This part holds a carved hand on top of a museum plinth. The datum is its own middle; x runs right, y to the rear.

- **Hand:** two 20 mm tubes stand on it at (71.6, 12.7) and (47.6, -11.4). Their M10 x 1 spigots pass through and take nuts below.
- **Circuit board:** hangs below on M3 studs at (-26, ±14) and (22, ±14).
- **Plinth top:** an 18 mm board with a 120 x 52 mm window centred at (26, 0), and 6.6 mm holes at (±98, ±26) for M6 screws from below.

The part must lie flush with the board's upper face, leave at least 11 mm of board under it, and stay within 240 x 90 mm.

Visitors push the fingertips with 100 N in any direction, 200 mm from the tubes' midpoint, on the line from the rear tube through the front one. Drinks get spilt. Quantity: one a year.

100 N at 200 mm bends the part with 20 N m, and it may be no more than 7 mm thick. Steel plate of 6 mm does it: across 76 mm, less one tube hole, 20,000 / (65.8 x 6² / 6) = 51 MPa, far below the 235 MPa yield.

A flat outline suits laser cutting. The plate is 216 x 76 mm with 8 mm corners, so it reaches past the window on all sides and takes the four screws on solid board. The holes at (±98, ±26) are tapped M6 through the full 6 mm. A lift at the fingertips pulls the front pair with about 280 N in all, most of it on the left screw.

The tube holes are 10.2 mm, with a 0.5 mm countersink on top that clears the corner between spigot and shoulder, so the shoulders sit flat. Four M3 threads take the board's studs. Zinc plating guards against spills.

The model, in OpenSCAD:

```openscad
// Mount plate.

$fn = 96;
eps = 0.01;

MOUNT = [216, 76];
MOUNT_T = 6;
MOUNT_R = 8;
MOUNT_AT = [0, 66];
MOUNT_SCREWS = [196, 52];  // apart, in x and y
PCB_MARGIN = 4;
TOUCH = [56, 36];  // size of the touch board
TOUCH_AT = [-2, MOUNT_AT.y];  // its middle
HAND_AT = [90, 90];
HAND_TURN = 225;
TUBES_AT = [[21, -5], [55, -5]];
TUBE_EDGE = 0.5;
SPIGOT_CLEAR = 10.2;  // hole for a 10 mm spigot


// Four places, size.x by size.y apart.
module corners(size) {
    for (a = [-1, 1], b = [-1, 1])
        translate([a * size.x / 2, b * size.y / 2])
            children();
}

// From the plinth's plan to the mount plate's middle.
module on_mount() {
    translate(-MOUNT_AT)
        children();
}

module plate_outline() {
    difference() {
        offset(r = MOUNT_R)
            square(MOUNT - 2 * [MOUNT_R, MOUNT_R], center = true);
        corners(MOUNT_SCREWS)
            circle(d = 6);  // M6
        on_mount()
            translate(TOUCH_AT)
                corners(TOUCH - 2 * [PCB_MARGIN, PCB_MARGIN])
                    circle(d = 3);  // M3
    }
}

// Through hole with a chamfered upper edge.
module tube_hole() {
    r = SPIGOT_CLEAR / 2;
    translate([0, 0, -eps])
        cylinder(h = MOUNT_T + 2 * eps, r = r);
    translate([0, 0, MOUNT_T - TUBE_EDGE])
        cylinder(h = TUBE_EDGE + eps, r1 = r, r2 = r + TUBE_EDGE + eps);
}

difference() {
    linear_extrude(height = MOUNT_T)
        plate_outline();
    on_mount()
        translate(HAND_AT)
            rotate(HAND_TURN)
                for (at = TUBES_AT)
                    translate(at)
                        tube_hole();
}
```
